- 4,800 a year: 32 in each bedside trainer.
- Job: a small slide pad between two telescoping steel tubes of a lifting column.
- Nominal gap between the tubes: 2.5 mm a side. Tube tolerances can move it by about 0.8 mm either way.
- The pad sits on a flat wall 2.5 mm thick, which may be drilled. Nothing may stand beyond the wall's far side.
- From the pad's centre, the flat ends 7 mm away on one side; the next pad's centre is 18 mm away on the other.
- Load 350 N square to the wall. Travel 320 mm at 16 mm/s, a few times a day, with no upkeep.

Acetal slides on steel without upkeep and turns cleanly from rod. A 14 mm disc fills the 7 mm of flat beside the corner. With 0.5 mm edge chamfers its face is 13 mm across, so 350 N press it with 350 / 133 = 2.6 MPa.

A peg on the back holds it. At 5.08 mm it presses into a reamed 5 mm hole, and at 2.5 mm long it ends flush with the wall's far side. A chamfer on its tip starts it.

The disc is 2.35 mm thick, which leaves 0.15 mm in the nominal gap. Since the gap varies far more than that, the last facing cut sets the thickness: the same part comes in grades, picked to the measured tubes.

The part in build123d (millimetres):

```python
"""Guide pad."""

from build123d import *

LEAD_IN = 0.5
TUBE_WALL = 2.5
PAD_D = 14
PAD_T = 2.35
PAD_PEG, PAD_PRESS = 5, 0.08  # pressed into a reamed hole


def rounded(corners):
    """A face through (x, y) or (x, y, radius) corners."""
    with BuildSketch() as face:
        Polygon(*[c[:2] for c in corners], align=None)
        for x, y, radius in (c for c in corners if len(c) == 3):
            fillet(face.vertices().sort_by_distance((x, y, 0))[0], radius)
    return face.sketch


def half_section(profile):
    """The face that is turned about z, from (radius, z) corners."""
    return Plane.XZ * rounded(profile)


def steps(*lands):
    """The half section of a shaft from (diameter, from z, to z) lands, with a lead-in at each step."""
    profile = [(0, lands[0][1])]
    for k, (d, start, end) in enumerate(lands):
        before, after = (lands[j][0] if 0 <= j < len(lands) else 0 for j in (k - 1, k + 1))
        rise, fall = (min(LEAD_IN, max(d - other, 0) / 5) for other in (before, after))
        profile += [(d / 2 - rise, start), (d / 2, start + rise)] if rise else [(d / 2, start)]
        profile += [(d / 2, end - fall), (d / 2 - fall, end)] if fall else [(d / 2, end)]
    return profile + [(0, lands[-1][2])]


with BuildPart() as pad:
    revolve(half_section(steps((PAD_D, -PAD_T, 0), (PAD_PEG + PAD_PRESS, 0, TUBE_WALL))), Axis.Z)

result = pad.part
```
